Two front feet level a 4.8 kg laboratory instrument. The user turns each foot by its rim, and its bolt screws into the stand. This part is the foot's body, fixed for good to the bolt's head.

- Bolt: M5 × 16, hexagon head 8 mm across flats and 3.5 mm high, head down. The head's shank side lies 5 mm above the bench.
- The stand's boss is 13 mm above the bench in mid-setting and must be able to come down at least 5 mm.
- Load: up to 30 N down; about 35 N mm to turn it on the bench. The foot must also stay on when the stand is lifted.
- Comfortable to turn with two fingers, and kind to a bench top.
- Water and ethanol splashes.
- 3,000 a year.

The pad has to grip the bolt in turning and in lifting, so I mould it in PA6 straight over the head. The hexagon carries the torque, and 1.5 mm of plastic above the head keeps the pad on. Another 1.5 mm below keeps steel off the bench. At 3,000 a year a small insert mould is reasonable and saves a joint.

The disc is 33 mm across, so 35 N mm takes only about 2 N at the rim. It is 3 mm thick at the edge, with a sloped rim that also releases from the mould. The hub narrows from 15 to 12 mm and still leaves about 2 mm outside the hexagon's corners. At 6.5 mm high, it lets the boss come down 6.5 mm, more than the 5 mm asked.

CAD program (build123d, mm):

```python
"""Foot pad."""

from build123d import *

PAD_D, PAD_H, PAD_HUB_D, PAD_HUB_H, FOOT_BOLT_Z = 33, 3, 13, 6.5, 5  # both feet alike


def turned(*outline):
    """Revolves an outline of (diameter, z) points into the part being built."""
    revolve(Face(Wire.make_polygon([(d / 2, 0, z) for d, z in outline])), Axis.Z)


def bore(at, way, d, depth, point=False):
    add(Solid.make_cylinder(d / 2, depth, Plane(at, z_dir=way)), mode=Mode.SUBTRACT)
    if point:
        add(Solid.make_cone(d / 2, 0, 0.3 * d, Plane(Vector(at) + Vector(way) * depth, z_dir=way)), mode=Mode.SUBTRACT)


def make_hexagon(flats, height, d, below=0, tapped_ends=()):
    """A nut, bolt or standoff: a hexagon with a stud below it, and threads (z, way, depth) in its ends."""
    with BuildPart() as part:
        with BuildSketch():
            RegularPolygon(flats / 2, 6, major_radius=False)
        extrude(amount=height)
        if below:
            turned((0, 0), (d, 0), (d, -below), (0, -below))
        for z, way, depth in tapped_ends:
            bore((0, 0, z), way, d, depth)
    return part.part


def make_hex_bolt():
    return make_hexagon(8, 3.5, 5, 16)


with BuildPart() as pad:
    turned((0, 0), (PAD_D, 0), (PAD_D - 0.4, PAD_H - 0.6), (PAD_D - 1.6, PAD_H), (PAD_HUB_D + 2, PAD_H + 0.4), (PAD_HUB_D - 1, PAD_HUB_H), (0, PAD_HUB_H))
    add(Pos(0, 0, FOOT_BOLT_Z) * Rot(180, 0, 0) * make_hex_bolt(), mode=Mode.SUBTRACT)

result = pad.part
```
